The rod joins the piston of a small air cylinder to a yoke that drives two gripper jaws. Datum: the yoke's flat back; sizes in mm toward the piston.
- Yoke: a socket 8 across and 1.8 deep centres the rod. An M5 × 16 screw comes through from the front, and its tip reaches 11 past the datum.
- Piston: a socket 12 across, with its floor at 43.7, then an M8 thread 14.5 deep.
- Between them the rod slides in a sintered bush, 12 bore and 10 long, and through a rubber seal. It is pushed in through the seal from the piston's side.
- Force at 8 bar: 553 N pulling, 643 N pushing; 250 mm/s.
- Dry indoor air, millions of strokes.
- 1,000 a year.

Bush and seal want a smooth, rust-free shank, so I take 12 mm ground bar, h6, in 303 stainless, turn both ends in a collet and grind the shank centreless to 11.96 mm. The bar is at least 11.989 mm, which leaves about 0.03 mm to grind off; drawn bar to h9 may come at 11.957 mm and leave nothing.

The shank is 43.7 mm between its shoulders, which sets the distance from yoke to piston. Both its ends have a 30° nose, 0.5 mm deep, so the rod enters the seal without cutting it.

At the front a pilot of 7.98 × 1.6 mm stays 0.2 mm short of the socket's floor, so the shoulder takes the push. The M5 thread is 15 mm deep, beyond the screw's tip.

At the rear the M8 stud is 12.5 mm long, with a 6.2 mm relief behind the thread so that the shoulder pulls up tight. The relief is the weakest section: 553 N on 30 mm² is 18 MPa.

The model, in build123d:

```python
"""Piston rod."""

import math
from build123d import *

LEAD_IN = 0.3  # chamfer at the mouths of holes
DRILL_POINT = 140
M5 = 5
M5_CORE = 4.2
M8 = 8
BORE_X = 53.5
STROKE = 23
ROD_D = 12
ROD_PLAY = 0.04
ROD_NOSE = 0.5  # 30 degree lead-in that passes the seal
COVER_X = 102.5
SPIGOT_L = 2.1
BUMPER_T = 3.5
BUMPER_PROUD = BUMPER_T - SPIGOT_L
PISTON_L = COVER_X - BORE_X - STROKE - 2 * BUMPER_PROUD
PISTON_X = COVER_X - BUMPER_PROUD - PISTON_L  # at the shut stop
PILOT_L = 2.5
PIN_X = 31.2
YOKE_BACK = 5.5
NIB_D = 8
NIB_L = 1.6
NIB_PLAY = 0.02
ROD_TAP = 15
ROD_DRILL = 18
STUD_L, RELIEF_D, RELIEF_L = 12.5, 6.2, 2.5  # M8 end of the rod
ROD_L = PISTON_X + PILOT_L - PIN_X - YOKE_BACK  # from shoulder to shoulder


def point_length(d):
    return d / 2 / math.tan(math.radians(DRILL_POINT / 2))


def turned(points, arc=360):
    """A solid of revolution about z through (radius, z) points."""
    with BuildPart(mode=Mode.PRIVATE) as solid:
        with BuildSketch(Plane.XZ):
            Polygon(*points, align=None)
        revolve(axis=Axis.Z, revolution_arc=arc)
    return solid.part


def hole(*steps, mouth=0.0, point=False):
    """The room of a stepped hole, down from z = 0: (diameter, depth) of each step, a chamfered mouth, a drill's point."""
    first = steps[0][0] / 2
    points, top = [(0, 0), (first + mouth, 0)], mouth
    for d, depth in steps:
        points += [(d / 2, -top)] * bool(top) + [(d / 2, -depth)]
        top = depth
    return turned(points + [(0, -top - point * point_length(steps[-1][0]))])


def rod_profile():
    """The rod's outside, as (radius, z) from its front shoulder: the pilot, the shank between its two noses, and the stud."""
    r, nib, end = (ROD_D - ROD_PLAY) / 2, (NIB_D - NIB_PLAY) / 2, ROD_L + STUD_L
    nose_l = ROD_NOSE / math.tan(math.radians(30))
    return [(nib - LEAD_IN, -NIB_L), (nib, LEAD_IN - NIB_L), (nib, 0), (r - ROD_NOSE, 0), (r, nose_l),
            (r, ROD_L - nose_l), (r - ROD_NOSE, ROD_L), (RELIEF_D / 2, ROD_L), (RELIEF_D / 2, ROD_L + RELIEF_L),
            (M8 / 2, ROD_L + RELIEF_L), (M8 / 2, end - 1), (M8 / 2 - 1, end)]


thread = hole((M5, ROD_TAP), (M5_CORE, ROD_DRILL), mouth=LEAD_IN, point=True)
with BuildPart() as rod:
    with BuildSketch(Plane.XZ):
        Polygon((0, -NIB_L), *rod_profile(), (0, ROD_L + STUD_L), align=None)
    revolve(axis=Axis.Z)
    with Locations(Plane.YX.offset(NIB_L)):
        add(thread, mode=Mode.SUBTRACT)

result = rod.part
```
